- Guards the four load terminals of a fuse switch against fingers while the box is open.
- Datum: shaft height z 0, middle of the switch y 0; the shield lies flat on the switch's side.
- Terminal bays: open sideways from z 17.5 to 47.5, along the switch's length of y ±72.5.
- A cable lug points straight out of each bay at z 36, at y −33.5, −4.5, 24.5 and 53.5. Its barrel is 5.5 mm across and ends 7 mm inside the switch's side. From there the cable's insulated 6 mm² core runs straight on out.
- Fuse bays open just below, up to z 15 and from y −48.5 to 65. They must stay free for pulling fuses.
- Fixing points: M4 nuts at y ±85, z −5.
- It should go on and off with the cables connected.
- 400 V beside it, IP20, 3,000 a year.

All the bays end in one plane, so a flat sheet will do and no mould is needed. I cut it with a steel-rule die from 1 mm flame-retardant polycarbonate. It is clear, so the fitter can see the terminals.

The sheet covers z 15 to 49 over the whole length of the switch. The screws sit lower, beside the fuse bays, so a leg runs down at either end. The legs' inner edges are at y ±67.5, which leaves the fuses free.

Each lug has a slot 7 mm wide for the cable's core, which is about 5 mm across and so has about 1 mm on both sides. The bare barrel stays 7 mm behind the sheet. The slot is much narrower than the 12 mm test finger. The slots are open at the top edge, so the shield slides up over connected cables. The screw holes are 4.5 mm.

The part in FreeCAD (millimetres):

```python
"""Touch shield, drawn lying flat: X is y along the switch, Y is the height z from the shaft, and Z points out from the switch's side."""

import FreeCAD as App
import Part
from FreeCAD import Vector

SIDES = (-1, 1)
PITCH, COPPER = 29, 2
POLES = [(k - 1.5) * PITCH + COPPER / 2 for k in range(4)]
HALF = 40
TOP = 50
WALL = 2.5
FLOOR = (5, 7.5)
STACK = 2.5 * PITCH
FUSE_ROOM = 52.5
FUSE_BACK = 9
FUSE_MID = WALL - HALF + FUSE_ROOM / 2
TERMINAL = 25
BARREL = 11
SHIELD_SCREW = (85, -5)
SHIELD_T = 1


def rect(x0, y0, x1, y1):
    return [(x0, y0), (x1, y0), (x1, y1), (x0, y1)]


def centred(x, y, w, h):
    return rect(x - w / 2, y - h / 2, x + w / 2, y + h / 2)


def mirrored(half):
    return [*half, *((-x, y) for x, y in reversed(half))]


def pad(points, z0, z1, r):
    """A boss or pocket with this outline and corner radius."""
    corners = [Vector(x, y, z0) for x, y in points]
    outline = Part.makePolygon(corners + corners[:1])
    solid = Part.Face(outline).extrude(Vector(0, 0, z1 - z0))
    upright = [e for e in solid.Edges if e.BoundBox.ZLength > (z1 - z0) / 2]
    return solid.makeFillet(r, upright)


(y, z), leg, sill = SHIELD_SCREW, STACK - FLOOR[0], FUSE_MID + FUSE_ROOM / 2
shield = pad(mirrored([(leg, sill), (leg, z - 6), (y + 7, z - 6), (y + 7, z + 14), (STACK + 3, sill), (STACK + 3, TOP - 1)]), 0, SHIELD_T, r=3)
cuts = [Part.makeCylinder(4.5 / 2, SHIELD_T, Vector(s * y, z, 0)) for s in SIDES]
for pole in POLES:
    cuts.append(pad(centred(pole + FUSE_BACK, TOP, 7, 2 * (TOP - TERMINAL - BARREL) + 7), 0, SHIELD_T, r=3))

result = shield.cut(cuts).removeSplitter()
Part.show(result)
```
